- Holds the lower end of a prosthetic leg's screw drive behind the shin, and lets it swing.
- Datum: the swing axis, running side to side; x forward.
- Shin bracket: back face at x 21, with a mortise 32 wide, 24 high and 19 deep, corner radius 4.5, centred on the axis. An M6 bolt crosses it at x 31.
- The drive's nut carrier is 41 wide over its washers, reaches 13 before and behind the axis, 11 above and 16 below, and swings 4 degrees each way. It enters from behind. A spinning screw runs through its middle.
- The carrier hangs on two short pins, one from each side, threaded M10 × 1 with heads 4 high.
- Load: 4 kN up or down at the axis.
- Nothing, pin heads included, beyond 45 from the midline, or it hits the other leg.
- Two a year.

The load hangs 21 mm behind the bracket, so the joint there has to take 84 N m. A tenon of 31.9 × 23.9, with corners of 4.5, fills the mortise: 84,000 / 2,860 mm³ = 29 MPa. It is 18.5 long, 0.5 short of the bottom, so that the yoke's face seats. Retaining compound takes up the play, and the cross bolt secures it.

Two ears of 12.4 stand 41.2 apart, which leaves the carrier 0.2 in all. Each is threaded for its pin. Over the ears the yoke is 66 wide, so pin heads end 37 from the midline. The web between the ears is 6 thick and stays about 1 mm clear of the carrier at full swing. Lead-ins at the gap's mouth guide the washers in from behind.

It is milled from 7075-T6, whose strength suits the threads. Both ears are tapped in line before the gap is cut, so the pins share one axis.

The model, in CadQuery:

```python
"""Pivot yoke. The origin is on the swing axis, but PIVOT_X, BRACKET_BACK, YOKE_BOLT_X and YOKE_BACK are measured from the shin's centre line, 61 before it."""

from math import radians, tan
import cadquery as cq

PIVOT_X = -61
LEAD_IN = 0.5
SEAT_PLAY = 0.1
CROSS_HOLE = 6.4  # ISO 273 fine, for the M6 cross bolt
SLOT_LEAD, SLOT_LEAD_ANGLE = 1, 30  # at the mouth of the gap
SLOT_LEAD_L = SLOT_LEAD / tan(radians(SLOT_LEAD_ANGLE))
BRACKET_BACK = -40
YOKE_BOLT_X = -30
MORTISE, MORTISE_R, MORTISE_DEPTH = (32, 24), 4.5, 19
YOKE_W, YOKE_GAP, YOKE_H, YOKE_BACK, YOKE_WEB = 66, 41.2, 34, -77, 6
PIVOT_THREAD = 10

YOKE_FACE, TENON_L = BRACKET_BACK - PIVOT_X, MORTISE_DEPTH - 0.5

back, h = YOKE_BACK - PIVOT_X, YOKE_H / 2

body = (
    cq.Workplane("XZ")
    .polyline([(back, h), (back, -h), (YOKE_FACE, -h), (YOKE_FACE, h)])
    .close()
    .extrude(YOKE_W / 2, both=True)
    .edges("|Y").edges("<X and >Z").fillet(5)
    .edges("|Y").edges("<X and <Z").fillet(13)
)

tenon = (
    cq.Workplane("YZ", origin=(YOKE_FACE, 0, 0))
    .rect(MORTISE[0] - SEAT_PLAY, MORTISE[1] - SEAT_PLAY)
    .extrude(TENON_L)
    .edges("|X").fillet(MORTISE_R)
    .faces(">X").edges().chamfer(LEAD_IN)
)

# The gap, with the lead-in on both sides of its mouth
gap = (
    cq.Workplane("XY")
    .polyline([
        (YOKE_FACE - YOKE_WEB, YOKE_GAP / 2),
        (back + SLOT_LEAD_L, YOKE_GAP / 2),
        (back, YOKE_GAP / 2 + SLOT_LEAD),
        (back, -YOKE_GAP / 2 - SLOT_LEAD),
        (back + SLOT_LEAD_L, -YOKE_GAP / 2),
        (YOKE_FACE - YOKE_WEB, -YOKE_GAP / 2),
    ])
    .close()
    .extrude(YOKE_H / 2, both=True)
)

bores = (
    cq.Workplane("XZ")
    .circle(PIVOT_THREAD / 2)
    .moveTo(YOKE_BOLT_X - PIVOT_X, 0)
    .circle(CROSS_HOLE / 2)
    .extrude(YOKE_W / 2, both=True)
)

result = body.union(tenon).cut(gap).cut(bores)
```
